At the drive end of a slider's body this piece holds the screw's two 22 x 7 bearings, 3 to 17 mm from the body and 23.5 above the base, against 900 N both ways, and a buffer (17.2 x 2.5 spigot) that can strike with 1,560 N. The body has M3 threads 23.5 to each side, 6 and 18 up, and 3 mm dowels at 12 up; a band clamp 35 x 8 sits 38 up on M3 screws 5.5 from the body and 14.5 to each side; a 3 mm machine dowel enters from below, central, 10 out. When a blow squeezes the buffer by 3 mm, the table's end, up to 50 wide and 39.5 or more up, but 38.4 in its middle 24, runs 2 mm over this piece and must not touch it. Bolted on 20 mm from the body are a bearing retainer, by four M3 on a 29 mm circle, and a belt case 46.5 high, by M3 screws 15.5 to each side, 7.5 and 39.5 up, and one dowel in line with the body's on the motor side; 5,000 a year.

So many bosses around one bore call for a die casting, in A380, cored from the rear with 2.5° of draft and a 4 mm front wall.

The bearing seat is bored 22 mm from the rear and stops at a 3 mm shoulder with a 17 mm hole. That shoulder takes the screw's thrust toward the body, and the same hole grips the buffer's spigot from the front. The seat and the dowel holes are bored in one holding, because together they set the screw true to the body. The dowel holes run right through, so the belt case's dowel uses the same line.

Four M3 screws reach the body through recesses from the rear, with 6.5 mm of metal under their heads. The buffer's blow levers each upper one with 1,560 × 23.5 / (2 × 20) = 920 N.

A notch in the top, 45 wide and 10.5 deep with its floor at 38 mm, takes the band clamp. Beside it the front slopes back from 36.5 mm up; 2 mm in it stands at 36.5 + 2 × 9.9 / 9 = 38.7 mm, 0.8 under the table's end, whose middle passes 0.4 over the notch's floor. The underside stays 0.6 mm or more clear of the base plane, so the housing never lifts the body off its plate.

CAD program (build123d, mm):

```python
"""Drive housing."""

from math import cos, radians, sin, tan
from build123d import *

axis_z = 23.5  # screw and motor
body_width = 58
port_y = 23.5
port_z = (6, 18)
end_dowels = [(s * port_y, sum(port_z) / 2) for s in (1, -1)]  # they set the housing true to the body
pin_d = 3
band_z = 38
clamp_screw_y = 14.5
clamp_from_body = 5.5
outer_draft, inner_draft, deep_draft, floor_r, cast_stock = 1, 3, 2.5, 0.6, 0.4
housing_length, housing_r, housing_wall = 20, 2.5, 4
brow_z, brow_x = 36.5, 9  # the slope on the housing's front
notch_width, notch_depth = 45, 10.5
housing_screws = [(s * port_y, z) for s in (1, -1) for z in port_z]
base_pin, base_pin_depth = (housing_length / 2, 0, 0), 4.5  # 3 H9 for the machine's dowel, from the plane of the base
housing_grip = 6.5  # under the heads of its four screws
case_length = 19.5
case_height = 46.5
case_screw_y = 15.5
case_screws = [(s * case_screw_y, axis_z + t * 16) for s in (1, -1) for t in (1, -1)]
dowel_d = 3
dowel_press = 0.02
case_inset = case_length * tan(radians(outer_draft))
bearing_od = 22
bearing_shoulder = 3
shoulder_bore = 17
retainer_circle = 29
clearance = {2.5: 2.9, 3: 3.4}
tap_drill = {2.5: 2.05, 3: 2.5, 4: 3.3, 5: 4.2}
pitches = {2.5: 0.45, 3: 0.5, 4: 0.7, 5: 0.8}
lead_in = 0.3
thread_depth = 6  # of the small screws in the castings


def outline(points, plane=Plane.XY):
    """A face through (u, v) or (u, v, corner radius)."""
    with BuildSketch() as shape:
        Polygon(*[p[:2] for p in points], align=None)
        for p in points:
            if len(p) > 2:
                fillet(shape.vertices().sort_by_distance((*p[:2], 0))[0], p[2])
    return plane * shape.sketch


def symmetric(half):
    return [*half, *[(-u, *rest) for u, *rest in reversed(half)]]


def drafted(sketch, amount, angle, edge_r=0):
    """A prism that narrows from its sketch by the draft angle; edge_r rounds its far end."""
    base = sketch.faces()[0]
    way = base.normal_at() * (1 if amount > 0 else -1)
    with BuildPart() as prism:
        extrude(sketch, amount)
        sides = [f for f in prism.faces() if abs(f.normal_at().dot(way)) < 0.5]
        draft(sides, Plane(base.center(), z_dir=way), angle)
        if edge_r:
            fillet(prism.faces().sort_by(Axis((0, 0, 0), way))[-1].edges(), edge_r)
    return prism.part


def turned(points):
    """A solid of revolution about Z through (radius, z)."""
    with BuildPart() as solid:
        revolve(outline(points, Plane.XZ), Axis.Z)
    return solid.part


def hole(d, depth, point=True, mouth=lead_in):
    """A hole from z = 0 down, with a lead-in and the drill's point."""
    r = d / 2
    top = [(r + mouth, 0), (r, -mouth)] if mouth else [(r, 0)]
    return turned([(0, 0), *top, (r, -depth), (0, -depth - (r * tan(radians(20)) if point else 0))])


def drill_depth(d, depth):
    return depth + 2 * pitches[d]


def tapped(d, depth):
    """A blind thread from z = 0 down, with its tap drill running on."""
    r, core, floor = d / 2, tap_drill[d] / 2, drill_depth(d, depth)
    return turned([(0, 0), (r, 0), (r, -depth), (core, -depth), (core, -floor), (0, -floor - core * tan(radians(20)))])


def facing(way, x, y=0, z=0):
    """A place whose Z axis points along +X (way 1) or -X (way -1)."""
    return Location(Plane((x, y, z), x_dir=(0, way, 0), z_dir=(way, 0, 0)))


def on_face(way, x, spots):
    return [facing(way, x, y, z) for y, z in spots]


def round_axis(circle, angles):
    return [(circle / 2 * cos(radians(a)), circle / 2 * sin(radians(a))) for a in angles]


retainer_holes = round_axis(retainer_circle, (0, 90, 180, 270))
retainer_screws = [(y, axis_z + z) for y, z in retainer_holes]


def notch_corners():
    """The plan of the notch that holds the band clamp; it widens toward the front for draft."""
    front = -3
    mouth = notch_width / 2 + (notch_depth - front) * tan(radians(inner_draft))
    return [(front, -mouth), (notch_depth, -notch_width / 2, housing_r), (notch_depth, notch_width / 2, housing_r), (front, mouth)]


def housing_cores():
    """The cored bearing bore and screw recesses, open to the rear."""
    rear, seat, gap = housing_length + cast_stock, bearing_od / 2 - 0.3, shoulder_bore / 2 - 0.2
    with BuildPart() as cores:
        with Locations(facing(1, 0, 0, axis_z)):
            add(turned([(0, -cast_stock), (gap - 0.2, -cast_stock), (gap, bearing_shoulder + cast_stock), (seat - 0.45, bearing_shoulder + cast_stock), (seat, rear), (0, rear)]))
        with Locations(on_face(1, 0, housing_screws)):
            add(turned([(0, housing_grip), (3, housing_grip), (3.4, rear), (0, rear)]))
    return cores.part


def housing_casting():
    """x = 0 lies on the body's drive end; both ends and the floor of the notch carry stock."""
    side, half = body_width / 2 - case_inset, case_height / 2 - case_inset
    top, rear, deep = axis_z + half, Plane.YZ.offset(housing_length + cast_stock), housing_length + cast_stock - housing_wall
    shallow, boss = housing_length + cast_stock - notch_depth - 3, 3
    with BuildSketch() as low_pockets:
        add(outline([(boss, 3.4), (case_screw_y - 2.4, 3.4), (case_screw_y - 2.4, 10), (19.2, 10), (19.2, axis_z - boss), (boss, axis_z - boss)]))
        with Locations((0, axis_z)):
            Circle(bearing_od / 2 + 2.8, mode=Mode.SUBTRACT)
        fillet(low_pockets.vertices(), 1.4)
    pockets = [
        (low_pockets.sketch, deep),
        (outline([(y, z, 1.35) for y, z in ((13, 26.3), (17.8, 26.3), (17.8, 23), (side - 3, 23), (side - 3, 35), (17.8, 35), (17.8, 30), (13, 30))]), deep),
        (outline([(y, z, 1.2) for y, z in ((12.5, 29), (20, 29), (20, 35.2), (6.5, 35.2))]), housing_length + cast_stock - clamp_from_body - 3.5),
        (outline([(boss, 38, 1.4), (case_screw_y - boss, 38, 1.4), (case_screw_y - boss, top - 3, 1.4), (boss, top - 3, 1.4)]), shallow),
        (outline([(case_screw_y + boss, 37.5, 1.4), (side - 3, 37.5, 1.4), (side - 3, top - 3, 1.4), (case_screw_y + boss, top - 3, 1.4)]), shallow)]
    with BuildPart() as housing:
        add(drafted(outline(symmetric([(side, axis_z - half), (side, top)]), rear), -housing_length - 2 * cast_stock, outer_draft))
        split(bisect_by=Plane((0, 0, brow_z), z_dir=(brow_z - top, 0, brow_x)), keep=Keep.BOTTOM)
        fillet([e for e in housing.edges().filter_by(Axis.Y) if e.center().Z > axis_z and e.center().X < housing_length], housing_r + 0.5)
        fillet([e for e in housing.edges() if abs(e.center().Y) > side - 1 and e.center().X < housing_length], housing_r)
        with BuildPart(mode=Mode.SUBTRACT):
            extrude(outline(notch_corners(), Plane.XY.offset(band_z)), 10)
            split(bisect_by=Plane((0, 0, band_z + 0.2), z_dir=(-tan(radians(inner_draft)), 0, 1)), keep=Keep.TOP)
        add(housing_cores(), mode=Mode.SUBTRACT)
        for shape, depth in pockets:
            core = drafted(rear * shape, -depth, deep_draft, floor_r)
            add(core, mode=Mode.SUBTRACT)
            mirror(core, Plane.XZ, mode=Mode.SUBTRACT)
    return housing.part


with BuildPart() as housing:
    add(housing_casting())
    split(bisect_by=Plane.YZ, keep=Keep.TOP)
    split(bisect_by=Plane.YZ.offset(housing_length), keep=Keep.BOTTOM)
    extrude(outline(notch_corners(), Plane.XY.offset(band_z)), 10, mode=Mode.SUBTRACT)
    with Locations(facing(1, housing_length, 0, axis_z)):
        add(hole(bearing_od, housing_length - bearing_shoulder, point=False, mouth=0.5), mode=Mode.SUBTRACT)
    with Locations(on_face(-1, 0, housing_screws)):
        Hole(clearance[3] / 2, housing_length)
    with Locations(facing(-1, 0, 0, axis_z)):
        add(hole(shoulder_bore, bearing_shoulder + 1, point=False), mode=Mode.SUBTRACT)
    with Locations(on_face(-1, 0, end_dowels) + on_face(1, housing_length, end_dowels)):
        add(hole(dowel_d - dowel_press, housing_length / 2 + 1, point=False), mode=Mode.SUBTRACT)
    with Locations(on_face(1, housing_length, case_screws + retainer_screws)):
        add(tapped(3, thread_depth), mode=Mode.SUBTRACT)
    with Locations([(clamp_from_body, s * clamp_screw_y, band_z) for s in (1, -1)]):
        add(tapped(3, thread_depth), mode=Mode.SUBTRACT)
    with Locations(Location(base_pin, (180, 0, 0))):
        add(hole(pin_d, base_pin_depth, mouth=0), mode=Mode.SUBTRACT)

result = housing.part
```
